Dirty water enters each filter basket through a neck in the tub's floor. Grit of 0.2 mm must not slip between floor and basket into the pump. Your part closes that gap. Datum: the neck's centre, on the floor's upper face.

- The neck is 154.4 x 20.4 mm outside, corner radius 6.2, with a 1.2 mm fillet at its root.
- The basket's floor lies 2 mm above the tub's, held down by the lid to within 0.1 mm. Its opening is 155.2 x 21.2 mm, and it reaches 18 mm from the centre on its narrower side.
- The tub's floor is flat for 16.5 mm from the centre on that side.

The owner lifts the basket out after each clean, and the part must stay behind. Suction is about 3 kPa. It is always wet, with chlorine or salt. We need 40,000 a year.

The gap is 2 mm, so 3 mm foam is squeezed by about a third, and still by 0.9 mm when the basket rises its last 0.1. Closed cells keep water and fine grit from passing through the foam itself.

The inside is 156.8 x 22.8 mm, exactly past the neck's fillet; any smaller, and the ring would ride up on it. The ring is 4 mm wide all round. Its outer edge is then 15.4 mm from the centre, still on the flat floor and under the basket's. A band more than about 5 mm wide would run onto the tub's rounded corner.

It is cut from self-adhesive sheet, so it stays on the floor when the basket goes. One rule die cuts both outlines.

CAD program (FreeCAD, mm):

```python
"""Neck seal."""

import FreeCAD as App
import Part
from FreeCAD import Vector

INLET_L = 150
INLET_W = 16
NECK_SEAL = (3.4, 7.4)
NECK_SEAL_T = 3


def inlet(grow=0.0):
    length, width = INLET_L + 2 * grow, INLET_W + 2 * grow
    block = Part.makeBox(length, width, NECK_SEAL_T, Vector(-length / 2, -width / 2, 0))
    uprights = [e for e in block.Edges if abs(e.CenterOfMass.z - NECK_SEAL_T / 2) < 1e-6]
    return block.makeFillet(4 + grow, uprights)


def make_neck_seal():
    """The basket's floor squeezes it, so that no dirt passes beside the neck."""
    return inlet(NECK_SEAL[1]).cut(inlet(NECK_SEAL[0]))


result = make_neck_seal()
Part.show(result)
```
